We need 30,000 a year of the first reduction wheel in a small servo. A 9-tooth brass pinion drives it from 5.85 mm away: module 0.3, 25° pressure angle, +0.3 profile shift, 1.7 mm long. The wheel sits on a steel shaft whose end has nine teeth of that same form, turned down to 2.9 mm across, with 2.13 mm at the roots. These stubs are 1.0 mm long and end at a shoulder 3.42 mm across. The wheel has to pass 21 mN·m at stall to the shaft and turns at up to 7,200 rpm, greased. Another gear limits its radius to 4.89 mm. Light weight matters.

Thirty teeth fill the centre distance, since 5.85 / 0.15 − 9 = 30, and reduce the speed 3.33 times. The pinion's +0.3 shift leaves −0.3 for the wheel. Its tip diameter is then 9.42 mm, which stays 0.18 mm inside the radius allowed.

The load is small: 21 / 4.5 = 4.7 N at the teeth. Aluminium 7075-T6, 1.0 mm wide, carries that and keeps the weight down. Hard anodising gives the hobbed flanks a wear surface. The coat is held to 10 µm, half of which grows outward. The drawn sizes are those after coating, so the teeth are hobbed 0.01 mm thinner, and the hole and its grooves are broached 0.01 mm wider.

A plain press on so short a seat would be a poor way to pass torque. The hole is therefore broached with nine grooves that fit the shaft's stubs. It is 0.02 mm tight over their tips, and its 2.2 mm drilled core clears their roots. The outer teeth are cut 0.03 mm thin, which leaves 0.02 mm after coating as this wheel's share of the backlash.

The part in CadQuery (millimetres):

```python
"""First wheel."""

import math
import cadquery as cq

STAGES = [(0.3, 9, 30, 5.85), (0.3, 9, 36, 6.75), (0.3, 9, 36, 6.75), (0.4, 10, 38, 9.7)]
PRESSURE_ANGLE, PINION_SHIFT, PINION_ADDENDUM = 25, 0.3, 0.9  # 25 degrees thickens the aluminium wheels' roots
BACKLASH, WHEEL_BACKLASH = (0.025, 0.025, 0.02, 0.035), (0.02, 0.02, 0.02, 0)  # off each stage's pinion, and off its wheel
PRESS = 0.02  # interference of the wheels' broached holes
WHEEL = {1: (19.2, 1.0, 2.9), 2: (21.45, 1.0, 2.9), 3: (18.3, 2.8, 4.3)}


def polar(origin, radius, angle):
    return origin[0] + radius * math.cos(math.radians(angle)), origin[1] + radius * math.sin(math.radians(angle))


def tip_d(form):
    return form["module"] * (form["teeth"] + 2 * form["addendum"] + 2 * form["shift"])


def root_d(form):
    return form["module"] * (form["teeth"] - 2.5 + 2 * form["shift"])


def involute(angle):
    return math.tan(angle) - angle


def tooth_flank(form, tip=None, root=None):
    """One involute flank from root to tip, as (radius, degrees off the tooth's middle)."""
    pressure, pitch = math.radians(PRESSURE_ANGLE), form["module"] * form["teeth"] / 2
    base, tip, root = pitch * math.cos(pressure), (tip or tip_d(form)) / 2, (root or root_d(form)) / 2
    half = (form["module"] * (math.pi / 2 + 2 * form["shift"] * math.tan(pressure)) - form["backlash"]) / (2 * pitch) + involute(pressure)
    start = max(base, root)
    flank = [(r, math.degrees(half - involute(math.acos(base / r)))) for r in (start + (tip - start) * part for part in (0, 0.12, 0.35, 0.65, 1))]
    return [(root, flank[0][1])] * (root < start) + flank


def toothed(form, **sizes):
    """A gear's outline, with a tooth on +x."""
    flank, teeth, at = tooth_flank(form, **sizes), form["teeth"], lambda r, a: polar((0, 0), r, a)
    (root, foot), (tip, _) = flank[0], flank[-1]
    outline = cq.Workplane("XY").moveTo(*at(root, -foot))
    for middle in (360 * k / teeth for k in range(teeth)):
        rise = [at(r, middle - a) for r, a in flank]
        fall = [at(r, middle + a) for r, a in reversed(flank)]
        if len(flank) == 6:
            outline = outline.lineTo(*rise[1])
        outline = (
            outline.threePointArc(rise[-4], rise[-3])
            .threePointArc(rise[-2], rise[-1])
            .threePointArc(at(tip, middle), fall[0])
            .threePointArc(fall[1], fall[2])
            .threePointArc(fall[3], fall[4])
        )
        if len(flank) == 6:
            outline = outline.lineTo(*fall[5])
        outline = outline.threePointArc(at(root, middle + 180 / teeth), at(root, middle + 360 / teeth - foot))
    return outline.close()


def pinion_form(stage):
    module, teeth, _, _ = STAGES[stage]
    return {"module": module, "teeth": teeth, "shift": PINION_SHIFT, "addendum": PINION_ADDENDUM, "backlash": BACKLASH[stage]}


def wheel_form(stage):
    """The wheel takes what is left of the profile shift that the centre distance asks for."""
    (module, pinion, teeth, centres), pressure = STAGES[stage], math.radians(PRESSURE_ANGLE)
    working = math.acos(module * (pinion + teeth) / 2 * math.cos(pressure) / centres)
    shift = (pinion + teeth) * (involute(working) - involute(pressure)) / (2 * math.tan(pressure)) - PINION_SHIFT
    return {"module": module, "teeth": teeth, "shift": round(shift, 2), "addendum": 1, "backlash": WHEEL_BACKLASH[stage]}


def stub_hole(k):
    """The toothed hole that takes the pinion's stubs; its root is the next stock drill."""
    return dict(form=pinion_form(k), tip=WHEEL[k][2] - PRESS, root=math.ceil(20 * root_d(pinion_form(k)) + 1) / 20)


k = 1

wheel = toothed(wheel_form(k - 1)).extrude(WHEEL[k][1])
wheel = wheel.cut(toothed(**stub_hole(k)).extrude(WHEEL[k][1]))

result = wheel
```
